Upper half of the housing for a small laser range finder that turns on top of a drone, outdoors. Seam at z = 0, turning axis at x = y = 0, the laser looks toward -y.
- The lower half is 23 x 20 mm at the seam. It has ears with pilot holes at (±13.1, 0) for 1.4 x 5 screws from above, heads 2.7 mm wide, which need 3 mm of thread.
- Laser module: 20 wide, up to z = 6.8, front at y = -7.9, back at y = 0.1. It has to be held against sliding back.
- A clear window sits in front of it. Its 1 mm flange, 20.6 wide and up to z = 7.25, is trapped behind the front wall; its face, 19.4 wide and up to z = 6.9, shows through.
- Nothing limits the height.
- 50,000 a year.

The module is 20 mm wide in a 23 mm housing, so 1 mm walls leave half a millimetre each side and no room for screws inside. They go into ears instead, 31 mm over both. The heads sit in wells 3 mm across with their seats at z = 2, which leaves 3 mm of a 5 mm screw for the lower half.

It is an ABS shell, 8.8 mm high. The front opening is cut from the seam upward, so the window drops in when the halves part, and the wall behind its edge traps the flange. The opening's sides lean 3°, because the mould's halves shut on each other there.

Two ribs run from the back wall to the module's rear face and stop it from sliding back. They are drawn 0.05 mm past that face at their root, but draft leaves 0.03 mm of this at the module's top edge, and the window's flange has 0.02 mm free behind the front wall. So about 0.01 mm of squeeze is left there, and none lower down: the ribs are a stop and not a clamp, and moulding tolerance can turn the squeeze into a little play. No clip or glue is needed to keep the module from sliding back. A shallow groove, 8.6 mm long, lies in the lid.

CAD program (FreeCAD, mm):

```python
"""Head top."""

import math
import FreeCAD as App
import Part
from FreeCAD import Vector

THIN = 1.0
DRAFT = 0.7
SLOPE = math.tan(math.radians(DRAFT))
SHUT_LEAN = math.tan(math.radians(3))  # of the edges of notches and shoulders, where the mould's halves shut on each other
RUN_ON = 25  # such notches are drawn so far past their wall, since the parting follows them out of the mould
SMALL_CLEAR = 1.6
SMALL_WELL = 3.0
RIGHT, LEFT = 1, -1
SIDES = (RIGHT, LEFT)
HEAD_W, HEAD_L, HEAD_H, HEAD_ROUND = 23, 20, 17.6, 3.8
EAR_X, EAR_W, EAR_H = 13.1, 4.8, 5.4
WINDOW_W, WINDOW_H = 19.6, 14
LASER_L = 8


def mirrored(half):
    """A whole outline from its right-hand corners."""
    return [*half, *((-x, y, r) for x, y, r in reversed(half))]


def oblong(x0, x1, y0, y1, r=0):
    return [(x0, y0, r), (x1, y0, r), (x1, y1, r), (x0, y1, r)]


def centred(w, h, r=0):
    return oblong(-w / 2, w / 2, -h / 2, h / 2, r)


def outline(corners, z=0, inset=0):
    """A closed wire of lines and arcs through the corners (x, y, radius), counter-clockwise and convex, drawn inward by inset."""
    points = [Vector(x, y, z) for x, y, r in corners]
    bends = []
    for k, p in enumerate(points):
        a = (p - points[k - 1]).normalize()
        b = (points[(k + 1) % len(points)] - p).normalize()
        angle = a.getAngle(b)
        p = p + Vector(-a.y - b.y, a.x + b.x, 0) * (inset / (1 + a.dot(b)))
        r = corners[k][2]
        run = max(r - inset, 0.2) * math.tan(angle / 2) if r else 0
        middle = p + (b - a).normalize() * (run * math.tan(angle / 4))
        bends.append((p - a * run, middle, p + b * run, run))
    edges = []
    for (start, middle, stop, run), following in zip(bends, bends[1:] + bends[:1]):
        if run:
            edges.append(Part.Arc(start, middle, stop).toShape())
        edges.append(Part.LineSegment(stop, following[0]).toShape())
    return Part.Wire(edges)


def prism(corners, z0, z1):
    return Part.Face(outline(corners, z0)).extrude(Vector(0, 0, z1 - z0))


def drafted(corners, z0, z1, inset=0):
    """Full size at z0, narrowing toward z1."""
    wires = [outline(corners, z0, inset), outline(corners, z1, inset + SLOPE * abs(z1 - z0))]
    return Part.makeLoft(wires, True, True)


def along_y(corners, y0, y1):
    """A prism of an outline in x and z."""
    return prism(corners, -y1, -y0).rotated(Vector(0, 0, 0), Vector(1, 0, 0), 90)


def peg(d, z0, z1):
    """A boss or a cored hole: diameter d at z0, narrowing toward z1."""
    height = abs(z1 - z0)
    return Part.makeCone(d / 2, d / 2 - SLOPE * height, height, Vector(0, 0, z0), Vector(0, 0, z1 - z0))


def both(shape):
    return [shape, shape.mirror(Vector(0, 0, 0), Vector(1, 0, 0))]


def head_body(inset=0):
    """Half the laser head, from its seam at z = 0 upward."""
    half, top = HEAD_W / 2 - inset, HEAD_H / 2 - inset
    section = mirrored([(half, -inset, 0), (half - 0.15, top, HEAD_ROUND - inset)])
    body = along_y(section, -HEAD_L, HEAD_L)
    body = body.common(drafted(centred(HEAD_W + 6, HEAD_L), -2, HEAD_H, inset - 0.03))
    if not inset:
        body = body.fuse(drafted(centred(2 * EAR_X + EAR_W, EAR_W + 1.6, 1.4), 0, EAR_H))
    return body.removeSplitter()


def window_opening():
    half, top = WINDOW_W / 2 - 0.1, WINDOW_H / 2
    return along_y(mirrored([(half + SHUT_LEAN * (top + 1), -1, 0), (half, top, 2.4)]), -HEAD_L / 2 - RUN_ON, 3 - HEAD_L / 2)


LASER_FRONT = 2 * THIN - HEAD_L / 2 + 0.1


def inside_corners(shape):
    """The long edges around the inner face of the back wall, and those between the ribs and the lid."""
    wall = HEAD_L / 2 - THIN
    found = []
    for edge in shape.Edges:
        box = edge.BoundBox
        if edge.Length < 2 or abs(box.YMax - wall) > 0.3:
            continue
        on_wall = box.YMin > wall - 0.3 and box.ZMax > 1
        on_rib = box.ZMin > HEAD_H / 2 - THIN - 0.3 and 4.5 < abs(edge.CenterOfMass.x) < 6.6
        if on_wall or on_rib:
            found.append(edge)
    return found


def head_half():
    half = head_body().cut(head_body(THIN)).cut(window_opening())
    ribs = both(drafted(oblong(5, 6.1, LASER_FRONT + LASER_L - 0.05, HEAD_L / 2 - 0.6), HEAD_H / 2 - 0.5, 3))  # ribs behind the laser
    half = half.fuse(ribs).removeSplitter()
    return half.makeFillet(THIN / 2, inside_corners(half))


top = head_half()
for side in SIDES:
    ear = Vector(side * EAR_X, 0, 0)
    top = top.cut(peg(SMALL_WELL, EAR_H + 0.1, 2).translated(ear))
    top = top.cut(Part.makeCylinder(SMALL_CLEAR / 2, 3, ear))
top = top.cut(prism(centred(8.6, 0.9, 0.4), HEAD_H / 2 - 0.25, HEAD_H))  # groove in the lid

result = top
Part.show(result)
```
